An electronic overload relay is set to its motor's current, 9 to 27 A, by a potentiometer on its circuit board. We need the dial that the electrician turns, by finger or screwdriver.

The datum is the board's front face, on the potentiometer's axis; Z points forward. The potentiometer's body ends at Z 6.8. Its 6 mm shaft has a flat, 1.5 mm from the axis, from Z 8 to its end at Z 15. The relay's cover is 2.5 mm thick, with its outer face at Z 14.9 and a 9.6 mm hole for the dial. The dial goes on after the cover.

Seven scale marks on the cover lie 8.5 to 11.5 mm from the axis and span 280°. At mid-range, the shaft's flat faces the middle mark. The dial may not slip on the shaft, or the scale would lie. The potentiometer's own friction holds the setting. Indoors, near live parts; 20,000 a year.

The dial must go on from the front, through a hole smaller than its knob, and stay true to the scale. It is injection moulded in flame-retardant, glass-filled PBT, which insulates the user's finger from the shaft.

- **Knob:** 15 mm across and 2.5 mm thick. It hides the 9.6 mm hole and ends 1 mm inside the scale marks. It runs 0.5 mm clear of the cover, so only the potentiometer brakes it.
- **Hub:** 9.2 mm across, with 0.2 mm of play a side in the hole. It reaches back to Z 8, where the shaft's flat begins.
- **Bore:** D-shaped, so the dial fits in one position only. It is 6.2 mm across, with small ribs that leave 5.91 mm for the 6 mm shaft. Each crushes by about 0.045 mm on the shaft's round, and by 0.02 mm on its flat. They take out the play without needing an exact bore.
- **Arrow:** a slot 1 mm deep and 1.2 mm wide points the same way as the flat, and so at the middle mark at mid-range. It also takes the screwdriver.

CAD program (OpenSCAD, mm):

```openscad
// Current dial.

$fn = 96;

WALL = 2.5;
DRAFT = 1;
BLEND = 0.5;
PLAY = 0.2;
PLASTIC_GRIP = 0.09;
RIB_W = 0.8;
RELAY_DECK = 34;
RELAY_TOP = 65.5;
BOARD_Z = RELAY_DECK + 15;
BOARD_T = 1.6;
BOARD_TOP = BOARD_Z + BOARD_T;
DIAL_D = 15;
DIAL_DRAFT = 2;
DIAL_TOP = RELAY_TOP - BOARD_TOP + 3;
DIAL_HUB_D = 9.2;
DIAL_SHAFT_D = 6;
DIAL_FLAT = [8, 15];
eps = 0.01;

// The right half of a profile, followed by its mirror image.
function both_sides(half) =
    concat(half, [for (i = [len(half) - 1 : -1 : 0]) [-half[i].x, half[i].y]]);

// Eight spokes that reach past a circle of d.
module spokes(d, width) {
    for (i = [0 : 7])
        rotate(i * 45)
            translate([0, -width / 2])
                square([d, width]);
}

// A screwdriver's slot that points along +y.
module dial_arrow() {
    polygon(both_sides([[0.6, -5], [0.6, 3], [2, 3], [0.2, 6.5]]));
}

module flatted(d) {
    difference() {
        circle(d = d);
        translate([-d, d / 4])
            square([2 * d, d]);
    }
}

// The drafted disc and hub, with a rounded inside corner between them.
module body() {
    floor_z = DIAL_TOP - WALL;
    hub_r = DIAL_HUB_D / 2;
    blend_x = hub_r - BLEND * tan(DRAFT) + BLEND / cos(DRAFT);
    steps = 16;

    rotate_extrude()
        polygon(concat(
            [
                [0, DIAL_FLAT[0]],
                [hub_r - (floor_z - DIAL_FLAT[0]) * tan(DRAFT), DIAL_FLAT[0]]
            ],
            [for (i = [0 : steps])
                let (a = 180 - DRAFT - i * (90 - DRAFT) / steps)
                [blend_x + BLEND * cos(a), floor_z - BLEND + BLEND * sin(a)]],
            [
                [DIAL_D / 2, floor_z],
                [DIAL_D / 2 - WALL * tan(DIAL_DRAFT), DIAL_TOP],
                [0, DIAL_TOP]
            ]
        ));
}

// The shaft's bore, with ribs that grip the shaft.
module bore() {
    difference() {
        flatted(DIAL_SHAFT_D + PLAY);
        difference() {
            spokes(DIAL_SHAFT_D, RIB_W);
            flatted(DIAL_SHAFT_D - PLASTIC_GRIP);
        }
    }
}

module dial() {
    difference() {
        body();
        translate([0, 0, DIAL_FLAT[0] - eps])
            linear_extrude(DIAL_TOP - WALL - DIAL_FLAT[0] + eps)
                bore();
        translate([0, 0, DIAL_TOP - 1])
            linear_extrude(1 + eps)
                dial_arrow();
    }
}

dial();
```
